Opening this screw lowers a hydraulic jack's load; closing it clamps a 6 mm steel ball on its seat.

Depths are measured from the face of the iron boss, along the screw's axis:
- thread M12x1.25, 14 mm deep;
- smooth 10 mm bore from 16.3 to 24 mm, then a 7 mm room;
- outer top of the seated ball at 25.5 mm.

Requirements:
1. Oil pushes the ball outwards with up to 0.6 kN. The screw must hold it shut without creeping.
2. Two turns open the valve fully, and no oil may leak past the screw up to that point. The oil around it is without pressure.
3. The user turns it with a tube, 24 mm outside and 20 mm inside, whose end has two opposite slots 8 mm wide and 10 mm deep. When shut, leave 9 mm between the boss and whatever the slots engage.
4. It is used outdoors.
5. 100,000 are needed a year.

The slotted tube calls for two ears. They span 26 mm, so they reach through the tube's wall, and at 5 mm wide they enter the 8 mm slots easily. The 13.5 mm hub between them fits the 20 mm bore.

Cold heading suits this head and shank in C10C, and the thread is rolled. Case hardening protects the tip, which is ground, where it presses on the ball. C10C rusts outdoors, so the head is painted. The thread, stem and tip are masked and stay bare, and the thread must be greased at assembly.

The screw measures 34.5 mm under the head: 9 mm of clearance plus 25.5 mm to the ball. Its 5.5 mm tip enters the 7 mm room. Above the tip, a 9.9 mm stem runs in the 10 mm bore and carries a 7.1 x 1.8 O-ring. The 7.1 mm groove squeezes the ring by about 19%. It sits about 20 mm deep when shut, so after two turns, 2.5 mm out, it is still in the bore. The fine thread locks itself under the ball's push.

CAD program (FreeCAD, mm):

```python
"""Release screw. Origin under the head. M12x1.25; the tip clamps the ball on its seat."""

import math
import FreeCAD as App
import Part
from FreeCAD import Vector

POINT = 118  # drills; the edge of the hole in their cone is a ball's seat
BALL_SEAT_D = 3.5
RELEASE_BALL = 6
RELEASE_D = 12
STEM_BORE = 10
RELEASE_APEX = 32
HUB_D = 13.5
EAR_SPAN = 26
EAR_W = 5
EAR_T = 4.5
EAR_R = 1.5
EAR_ROOT_R = 3.5
RELEASE_OUT = 9
RELEASE_THREAD, STEM_L, STEM_PLAY, TIP_D = 21, 11, 0.1, 5.5
STEM_GROOVE = (7.1, 1.5, 2.5)


def point_length(d):
    return d / 2 / math.tan(math.radians(POINT / 2))


def seated(ball, hole):
    """Height of a ball's centre over the apex of its drilled seat."""
    on_cone = ball / 2 / math.sin(math.radians(POINT / 2))
    on_edge = point_length(hole) + math.sqrt(ball**2 - hole**2) / 2
    return on_cone if hole < ball * math.cos(math.radians(POINT / 2)) else on_edge


RELEASE_BALL_AT = RELEASE_APEX - seated(RELEASE_BALL, BALL_SEAT_D)


def turned(*profile):
    """A solid of revolution about z, from (radius, height) corners."""
    points = [Vector(x, 0, z) for x, z in profile]
    face = Part.Face(Part.makePolygon(points + points[:1]))
    return face.revolve(Vector(0, 0, 0), Vector(0, 0, 1), 360)


def grooved(d, start, width):
    at = Vector(0, 0, start)
    return Part.makeCylinder(d, width, at).cut(Part.makeCylinder(d / 2, width, at))


RELEASE_L = RELEASE_OUT + RELEASE_BALL_AT - RELEASE_BALL / 2
STEM_END = RELEASE_THREAD + STEM_L


def upright_edges(shape):
    return [
        e
        for e in shape.Edges
        if isinstance(e.Curve, Part.Line) and abs(e.Curve.Direction.z) > 0.999
    ]


def release_ears():
    bar = Part.makeBox(EAR_SPAN, EAR_W, EAR_T, Vector(-EAR_SPAN / 2, -EAR_W / 2, 0))
    bar = bar.makeFillet(EAR_R, upright_edges(bar))
    ears = Part.makeCylinder(HUB_D / 2, EAR_T).fuse(bar).removeSplitter()
    roots = [e for e in upright_edges(ears) if abs(e.CenterOfMass.x) < HUB_D / 2]
    return ears.makeFillet(EAR_ROOT_R, roots)


r, stem = RELEASE_D / 2, (STEM_BORE - STEM_PLAY) / 2
shank = turned(
    (0, 0),
    (r, 0),
    (r, 1 - RELEASE_THREAD),
    (stem, -RELEASE_THREAD),
    (stem, -STEM_END),
    (TIP_D / 2, -STEM_END - 1),
    (TIP_D / 2, -RELEASE_L),
    (0, -RELEASE_L),
)
screw = release_ears().fuse(shank).removeSplitter()
neck = [
    e
    for e in screw.Edges
    if isinstance(e.Curve, Part.Circle)
    and math.isclose(e.Curve.Radius, r)
    and abs(e.Curve.Center.z) < 1e-6
]
screw = screw.makeFillet(0.5, neck)
screw = screw.cut(grooved(*STEM_GROOVE).translated(Vector(0, 0, -STEM_END)))

result = screw
Part.show(result)
```
